In a four-pole transfer switch, a fixed part carries 630 A from each source's bar to a pair of moving blades, and 25 kA for 0.1 s in a fault.

Take the blades' shaft as origin, D forward, z up, in mm.

- The bar, 30 x 6, stands at D 40 to 46 and ends at z 64. A slot 8.1 wide runs 20 up from there.
- The blades swing from upright to 45° forward and reach radius 68. Two fixed tips, 21.5 x 10 x 1.25, are brazed on at radius 60, one each side. The moving tips close on them 10.5 apart, with 76 N from each side.
- Open, the blades stand upright, 26 wide. At least 14 mm of air must then remain.
- Seven upright arc plates, 1.5 thick and 2 apart, hang between D 14 and 37; the arc must be led up beside them. Notches 27 wide, open below, keep them clear of the blades' way up to radius 72, and 7 higher in the middle.

The second source's side mirrors this. 24,000 a year.

The current arrives in an upright bar and leaves through a strip at 45°. One flat piece can do both, so I blank it from 8 mm copper strip. That thickness fits the bar's slot and, with two 1.25 mm tips, the 10.5 mm between the moving ones. Being flat, it also serves the second source turned round.

The strip is 22 mm wide, which takes the 21.5 mm tips. Just below the slot about 19 x 8 = 152 mm² remain, which carry 4.1 A/mm² at 630 A. 25 kA is 164 A/mm² and warms them by some 15 K.

It starts at radius 54, just inside the tips. Its nearest corner is then 30.4 mm from the shaft's upright plane and the open blade's edge 13 mm, so 17.4 mm lie between them. By way of the arc plates, whose metal doesn't count, at least 1.2 + 6 x 2 + 2.8 = 16 mm of air remain, which is over the 14 needed.

The upper end fills the slot over 20 mm. Two flanks of 20 x 6 mm give 240 mm² of braze. The inner edge climbs past the last arc plate and leads the arc up. Silvering follows brazing.

CAD program (build123d, mm):

```python
"""Fixed contact. The blade that the moving pair grips; its inner edge is the runner that leads the arc up beside the arc plates. The origin is on the shaft, and D runs toward -y."""

import math
from build123d import *

BAR_T = 6
FRONT_BAR_D = 104
AXIS_D, AXIS_Z, THROW = 64, 135, 45
BAR_FOOT_Z, BRAZE_LAP, CONTACT_W, CONTACT_T = 199, 20, 22, 8
TIP_R = 60
TIP_H = 10
SIDE = Plane((0, 0, 0), x_dir=(0, -1, 0), z_dir=(-1, 0, 0))
ADD = Mode.ADD


def polar(r, angle, about=(0, 0)):
    return about[0] + r * math.cos(math.radians(angle)), about[1] + r * math.sin(math.radians(angle))


def span(middle, width):
    return middle - width / 2, middle + width / 2


def outline(*corners):
    """A polygon; a third number rounds its corner."""
    area = sum(a[0] * b[1] - a[1] * b[0] for a, b in zip(corners, corners[1:] + corners[:1]))
    with BuildSketch() as sketch:
        Polygon(*[c[:2] for c in (corners if area > 0 else corners[::-1])], align=None)
        for u, v, r in (c for c in corners if len(c) == 3):
            fillet(sketch.vertices().sort_by_distance((u, v, 0))[0], r)
    return sketch.sketch


def prism(plane, sketch, start, end, mode, draft):
    """Extrudes a sketch, or a list of them, between two offsets of the plane. With draft it narrows toward the end."""
    first, way, solids = plane.offset(start), plane.z_dir * (end - start), []
    for face in (f for one in (sketch if isinstance(sketch, list) else [sketch]) for f in one.faces()):
        solid = Solid.extrude(first * face, way)
        sides = [f for f in solid.faces() if abs(f.normal_at().dot(plane.z_dir)) < 0.5]
        solids.append(solid.draft(sides, Plane(first.origin, z_dir=way), draft) if draft else solid)
    add(solids, mode=mode)


def along_x(sketch, start, end, mode=ADD, draft=0):
    prism(SIDE, sketch, -start, -end, mode, draft)


near, top = FRONT_BAR_D - AXIS_D, BAR_FOOT_Z + BRAZE_LAP - AXIS_Z
inner, outer = polar(TIP_R - TIP_H / 2 - 1, THROW), polar(TIP_R + 10, THROW)
heel = polar(CONTACT_W / 2, THROW - 90, outer)
with BuildPart() as contact:
    along_x(outline(polar(CONTACT_W / 2, THROW + 90, inner), polar(CONTACT_W / 2, THROW - 90, inner), heel, (heel[0], top - 14, 6),
                    (near + BAR_T, top), (near, top), (near, top - 17, 4), (near - 5, top - 25, 4)), *span(0, CONTACT_T))

result = contact.part
```
